Low on each flank of a mine vehicle's tail, a skirt closes the side and helps to carry a levelling jack. Taking its front lower corner as datum, it stands on a shelf that runs back 1315 mm to the bumper, and the frame's top is 255 mm up. The jack's cap joins its inner face from 15 to 135 mm back, just under that top, and brings 81 kN upward, the skirt's share of a 105 kN push. The jack's web, 15 mm thick, meets the inner face at the front end, over the full height. The engine hood laps over the outside and is held by M10 screws at 760 and 1240 mm back, on one flank also at 160, all 228 mm up. Rocks scrape along it; 80 are made a year.

The jack decides the thickness, not the cover's job. A thin sheet would close the side, but 81 kN has to pass from the cap's weld into the shelf, the jack's web and the bumper. Shear alone would ask for little: plate of 20 mm in S355 takes it with 81,000/(20 × 255) = 16 MPa. But the cap is welded to the inner face, half a thickness off the plate's middle, so it also pulls and bends the 120 mm of plate under its weld. In 20 mm that comes to 81,000/(120 × 20) + 81,000 × 10/(120 × 20²/6) = 34 + 101 = 135 MPa; in 8 mm it would be 338 MPa, close to yield. The 20 mm also leave plenty for scraping along a wall.

It also gives the hood's M10 screws 20 mm of thread, so nobody has to reach behind for a nut.

The shape is a plain rectangle, 1315 × 255 mm, laser-cut, with three tapped holes. It has no left or right hand: the same piece fits both flanks.

The part in CadQuery (millimetres):

```python
"""Skirt, drawn in the vehicle's axes: y runs back and z up, and the front lower corner lies at y = 2690, z = 500."""

import cadquery as cq

TAIL_Y = 4105
REAR_TOP = 755
BUMPER_T = 100
REAR_END = TAIL_Y - BUMPER_T
SHELF_Z = 480
SHELF_Y = 2690
SHELF_T = 20
HOOD_BOLT_Z = 728
HOOD_BOLTS = (2850, 3450, 3930)


def make_skirt():
    z0 = SHELF_Z + SHELF_T
    return (
        cq.Workplane("YZ")
        .move(SHELF_Y, z0)
        .rect(REAR_END - SHELF_Y, REAR_TOP - z0, centered=False)
        .extrude(20)
        .cut(
            cq.Workplane("YZ")
            .pushPoints([(y, HOOD_BOLT_Z) for y in HOOD_BOLTS])
            .circle(10 / 2)
            .extrude(20)
        )
    )


result = make_skirt()
```
